A spraying drone lands on two tubular skids with two legs each. This piece joins a leg to a skid. Datum: where the two axes cross, at 90°.

- Skid: tube of 20 mm, runs straight through. It has a 4.5 mm cross hole 18 mm along from the datum, square to the leg.
- Leg: tube of 20 × 1.5 mm, ends 12 mm from the datum. Its 4.5 mm cross hole is 33 mm from the datum, parallel to the skid.
- The skid's axis is 17 mm above the ground, and only separate rubber feet may touch down.
- Hard landing on one skid: 660 N upward at each leg, which leans 18° from the vertical.
- Wet grass, mud, crop chemicals.
- One design for all four corners; 800 pieces a year.

One shape, 800 times a year, with three round sockets: that suits injection moulding, and PA6-GF30 is tough and doesn't rust.

Three cores form the sockets. Each needs draft, so the bores are 20.2 mm at their inner ends and open by 0.5° a side. The skid's bore is drawn from both ends and is tightest in the middle. The sockets' walls are 2.6 to 3.2 mm, even enough to cool without sinks. Round the short throat below the leg they reach 3.9 mm; a faint sink there does no harm.

The leg stands on a ledge 12 mm from the skid's axis, left by an 18.2 mm throat. In the hard landing 630 N along the leg press on about 54 mm², or 12 MPa, so the bolt isn't the only support. The M4 holes are 4.5 mm.

The body is 26.6 mm thick round the skid and stays 3.7 mm off the ground. Turned end for end, the piece fits every corner.

CAD program (CadQuery, mm):

```python
"""Skid tee."""

from math import radians, tan
import cadquery as cq

CLEAR = {3: 3.4, 4: 4.5, 5: 5.5}
TEE_D, TEE_SEAT, TEE_L, TEE_H, TEE_FLOOR, TEE_THROAT, TEE_BOLT, TEE_SKID_BOLT = 26, 20.2, 50, 48, 12, 18.2, 33, 18


def tee_cores():
    """The three drafted sockets of a tee: the skid's from both ends, and the leg's."""
    seat = TEE_SEAT / 2
    skid_end = seat + TEE_L * tan(radians(0.5))
    skid = (
        cq.Workplane("XY")
        .polyline([(0, -TEE_L), (skid_end, -TEE_L), (seat, 0), (skid_end, TEE_L), (0, TEE_L)])
        .close()
        .revolve(360, (0, 0, 0), (0, 1, 0))
    )
    length = TEE_H + TEE_FLOOR
    leg_end = seat + length * tan(radians(0.5))
    leg = (
        cq.Workplane("XZ")
        .polyline([
            (0, 0),
            (TEE_THROAT / 2, 0),
            (TEE_THROAT / 2, TEE_FLOOR),
            (seat, TEE_FLOOR),
            (leg_end, TEE_FLOOR + length),
            (0, TEE_FLOOR + length),
        ])
        .close()
        .revolve(360, (0, 0, 0), (0, 1, 0))
    )
    return skid, leg


def tee_body():
    skid = cq.Workplane("XZ").circle((TEE_D + 0.6) / 2).extrude(TEE_L / 2, both=True)
    leg = cq.Workplane("XY").circle(TEE_D / 2).extrude(TEE_H)
    return skid.union(leg)


part = tee_body()
for core in tee_cores():
    part = part.cut(core)

leg_bolt = cq.Workplane("XZ").center(0, TEE_BOLT).circle(CLEAR[4] / 2).extrude(TEE_D, both=True)
skid_bolt = cq.Workplane("YZ").center(TEE_SKID_BOLT, 0).circle(CLEAR[4] / 2).extrude(TEE_D, both=True)

result = part.cut(leg_bolt).cut(skid_bolt)
```
